Technicians release a cable plug by a handle behind its head, with up to 12.5 N and 3 mm of travel, in panels whose plugs stand at 14.25 mm pitch. With x from the plug's stop shoulder and z from its back, the handle joins a steel strip bridge, 0.4 thick and 7.8 wide, that arches over the cable from x −15 to −12 with its top at z 9.65 and runs on into the head as two arms, z 5.55 to 7.65. Springs hold it forward against the head, which is 13.8 wide, spans z −1.9 to 9.9 and ends at x −10 at z 6.3, leaning forward at 3.5° below that. A boot about z 3.8 tapers from 8.2 mm at x −18.5 to 7.6 at its end, x −38, and a cabinet door stands at x −75; the air is at 0 to 70 °C, and 100,000 handles are needed a year.

The grip has to reach beyond the boot, yet no wider than the plug's own place. I mould the tab in orange nylon, PA6 V0, over the steel bridge; lips under the bridge key it.

Two lugs beside the cable meet the head at z 6.3. Below that the head leans away, so the tab's heel stands about 0.4 clear and lifting the grip does not pry on it.

The lugs sweep into legs about 1.8 x 1.7, which leave a window for the boot. 12.5 N stretches them at 2 MPa, and as the grip's middle lies some 2 mm behind theirs, 25 N·mm bends them at 14 more. These 16 MPa are about half of the 30 or so at which moist nylon yields at 70 °C. From the waist the grip falls away at 7°. A level one would stand 0.9 mm into the boot's end.

The grip ends at x −47 and is 13.9 at its widest, 0.35 under the pitch. It is dished on both faces to 0.85 thick, inside a 1.7 rim that gives the fingers an edge.

The model, in CadQuery:

```python
"""Pull tab."""

from math import radians, sin, sqrt, tan
import cadquery as cq

HEIGHT = 8.55
SPLIT = HEIGHT - 2.25  # the head's seam
HEAD_L, HEAD_W, HEAD_BACK, HEAD_TOP = 10, 13.8, -1.9, 9.9
PLAY = 0.1
RUN = 0.15
GUIDE = 0.05
SHUT = 3.5
FLOOR = 0.9
DECK = 4.7
ROOF = 7.7
AXIS_Z = 3.8
BOOT_D = 8.2
LEG_X = 2.3
LEG_L = 3.4
LEG_REAR = LEG_X - LEG_L / 2
SPRING_D = 2
STROKE, IDLE, CAM_ANGLE, RAMP_X, CAM_FOOT = 3, 0.2, 20, 0.9, DECK + PLAY  # the cams on the strip's arms, inside the head
CAM_SLOPE = tan(radians(CAM_ANGLE))
CAM_END = RAMP_X + IDLE + (SPLIT - CAM_FOOT) / CAM_SLOPE
BRIDGE_REAR, BRIDGE_FRONT = -15, -12
STRIP_T, STRIP_R, ARM_Y, ARM_LOW, ARM_TOP = 0.4, 1.6, 3.9, 5.55, ROOF - GUIDE
BRIDGE_TOP = ARM_TOP + STRIP_R + STRIP_T
RETURN_X = 4.8
RETURN_Z = 2.5
RETURN_L = 7.6
PUSH_X = RETURN_X + RETURN_L
STOP_X, ARM_TIP, OVER_SPRING = RETURN_X + STROKE, PUSH_X + 1, RETURN_Z + SPRING_D / 2 + RUN
ARM = [(BRIDGE_REAR, ARM_TOP), (BRIDGE_REAR, ARM_TOP - 0.9), (BRIDGE_FRONT, ARM_LOW), (LEG_REAR - 0.9, ARM_LOW),
       (RAMP_X - 0.4, SPLIT + (IDLE + 0.4) * CAM_SLOPE), (CAM_END, CAM_FOOT), (STOP_X, CAM_FOOT), (STOP_X, OVER_SPRING),
       (PUSH_X, OVER_SPRING), (PUSH_X, FLOOR + 0.6), (PUSH_X + 0.4, FLOOR + 0.3), (ARM_TIP, FLOOR + 0.3), (ARM_TIP, CAM_FOOT + 0.5), (CAM_END, ARM_TOP)]
TAB_END, TAB_BACK, GRIP_W, TAB_R, GRIP_ANGLE, PAD_FRONT = -47, -1.2, 14.1, 3, 7, -35
BOW_X, WAIST_X, WAIST_W, WAIST_Z, BOW_R, WAIST_R = -18, -26.5, 12.6, -0.2, 30, 80
RIM_W, RIM_H, PAD_LOW, PAD_TOP, TAB_EDGE, BACK_EDGE = 1.8, 1.7, 0.25, 1.1, 0.8, 0.4
LUG_REAR, LUG_GAP, LUG_ROOT, LUG_R, SWEEP_R, LUG_LIP = -16, 5.8, 1.6, 1.2, 5, 0.8
TAB_DRAFT, TAB_LOW, TUNNEL_R = 0.6, HEAD_BACK - 2, BOOT_D / 2 + 0.5  # the way for the boot under the lugs
TAB_FRONT = SPLIT * tan(radians(TAB_DRAFT)) - HEAD_L  # the lugs meet the head at its seam


def pad(x0, x1, width, z0, z1, y=0):
    """A block from z0 up to z1, width wide about y."""
    start = cq.Workplane("XY", origin=((x0 + x1) / 2, y, z0))
    return start.box(x1 - x0, width, z1 - z0, centered=(True, True, False))


def across(points, width):
    """A side profile (x, z), width wide about the middle."""
    return cq.Workplane("XZ").polyline(points).close().extrude(width / 2, both=True)


def rounded(sketch, corners, grow=0):
    """Draws a polygon through corners (x, y, radius); a clockwise one can grow on all sides."""
    points = [cq.Vector(x, y) for x, y, _ in corners]
    for i, (corner, (_, _, r)) in enumerate(zip(points, corners)):
        back = (points[i - 1] - corner).normalized()
        ahead = (points[(i + 1) % len(points)] - corner).normalized()
        inward = (back + ahead).normalized()
        half = back.getAngle(ahead) / 2
        out = grow if back.cross(ahead).z > 0 else -grow
        corner = corner - inward * (out / sin(half))
        r = r + out if r else 0
        start = corner + back * (r / tan(half))
        sketch = sketch.lineTo(start.x, start.y) if i else sketch.moveTo(start.x, start.y)
        if r:
            sketch = sketch.threePointArc(corner + inward * (r / sin(half) - r), corner + ahead * (r / tan(half)))
    return sketch.close()


def make_slider():
    corners = [(x, z, STRIP_T / 2 if i else 0) for i, (x, z) in enumerate(ARM)]
    arm = rounded(cq.Workplane("XZ", origin=(0, -ARM_Y, 0)), corners).extrude(-STRIP_T)
    bridge = (
        cq.Workplane("YZ", origin=(BRIDGE_REAR, 0, ARM_TOP))
        .slot2D(2 * ARM_Y, 2 * (STRIP_R + STRIP_T))
        .slot2D(2 * (ARM_Y - STRIP_T), 2 * STRIP_R)
        .extrude(BRIDGE_FRONT - BRIDGE_REAR)
        .cut(pad(BRIDGE_REAR - 1, BRIDGE_FRONT + 1, HEAD_W, CAM_FOOT, ARM_TOP))
    )
    return arm.union(arm.mirror("XZ")).union(bridge)


def tab_plan(front, inset, top, taper):
    """The tab's outline, or the one that lies inset within it, drawn at z = 0 and tapered upward."""
    half = [(front, HEAD_W / 2, 0 if inset else LUG_R), (BOW_X, HEAD_W / 2, BOW_R), (WAIST_X, WAIST_W / 2, WAIST_R), (TAB_END + inset, GRIP_W / 2, TAB_R - inset)]
    corners = [(x, inset - y, r) for x, y, r in half] + [(x, y - inset, r) for x, y, r in reversed(half)]
    low = cq.Workplane("XY", origin=(0, 0, TAB_LOW))
    return rounded(low, corners, -TAB_LOW * tan(radians(taper))).extrude(top - TAB_LOW, taper=taper)


def on_grip(x, lift=0):
    """The height of the grip's back at x, or of what lies lift above it."""
    return WAIST_Z + lift - (WAIST_X - x) * tan(radians(GRIP_ANGLE))


def tab_back(reach=3):
    """What lies behind the tab's bowed back, and reach beyond it."""
    end, low = TAB_END - reach, on_grip(TAB_END - reach) - reach
    corners = [(reach, low, 0), (reach, TAB_BACK, 0), (BOW_X, TAB_BACK, BOW_R), (WAIST_X, WAIST_Z, BOW_R), (end, on_grip(end), 0), (end, low, 0)]
    return rounded(cq.Workplane("XZ"), corners).extrude(GRIP_W / 2 + reach, both=True)


def tab_room():
    """The window between the legs, roofed over the boot under the lugs."""
    front, lean = 2 * ARM_TIP, tan(radians(SHUT))
    side = [(PAD_FRONT + TAB_LOW * lean, TAB_LOW), (front, TAB_LOW), (front, HEAD_TOP), (PAD_FRONT + HEAD_TOP * lean, HEAD_TOP)]
    ridge, half = AXIS_Z + TUNNEL_R * sqrt(2), HEAD_W / 2
    roof = (
        cq.Workplane("YZ")
        .polyline([(-half, TAB_LOW), (half, TAB_LOW), (half, ridge - half), (0, ridge), (-half, ridge - half)])
        .close()
        .extrude(-TAB_END, both=True)
    )
    return tab_plan(front, RIM_W, AXIS_Z + TUNNEL_R, SHUT).intersect(across(side, GRIP_W)).intersect(roof)


def tab_side():
    """Seen from the side, two lugs sweep down into the legs."""
    front, end = 2 * ARM_TIP, TAB_END - 1
    corners = [(front, TAB_LOW, 0), (front, HEAD_TOP, 0), (LUG_REAR + 0.3, HEAD_TOP, LUG_R), (LUG_REAR - 0.3, LUG_ROOT, SWEEP_R),
               (WAIST_X, on_grip(WAIST_X, RIM_H), WAIST_R), (end, on_grip(end, RIM_H), 0), (end, TAB_LOW, 0)]
    return rounded(cq.Workplane("XZ"), corners).extrude(GRIP_W, both=True)


def tab_outside():
    tab = tab_plan(TAB_FRONT, 0, HEAD_TOP + 1, TAB_DRAFT).intersect(tab_side())
    tab = tab.edges().filter(lambda e: e.BoundingBox().zmin > HEAD_BACK and abs(e.Center().y) > 1).fillet(TAB_EDGE)
    tab = tab.cut(tab_back())
    tab = tab.faces().filter(lambda f: f.normalAt().z < -0.9).edges("(not |Y) or >X or <X").fillet(BACK_EDGE)
    tab = tab.cut(pad(LUG_REAR - 2, 0, LUG_GAP, AXIS_Z, HEAD_TOP))
    for side in (1, -1):  # lips key the lugs under the bridge
        tab = tab.union(pad(BRIDGE_REAR, BRIDGE_FRONT, 2 * LUG_LIP, AXIS_Z, BRIDGE_TOP - STRIP_T, y=side * LUG_GAP / 2))
    tab = tab.cut(tab_room())
    # the grip is dished on both faces
    web = across([(x, on_grip(x, lift)) for x, lift in ((TAB_END, PAD_LOW), (0, PAD_LOW), (0, PAD_TOP), (TAB_END, PAD_TOP))], GRIP_W)
    dish = tab_plan(0, RIM_W, AXIS_Z, 0).cut(pad(PAD_FRONT + PLAY, 1, GRIP_W, TAB_LOW - 1, AXIS_Z + 1)).cut(web)
    return tab.cut(dish)


result = tab_outside().cut(make_slider())
```
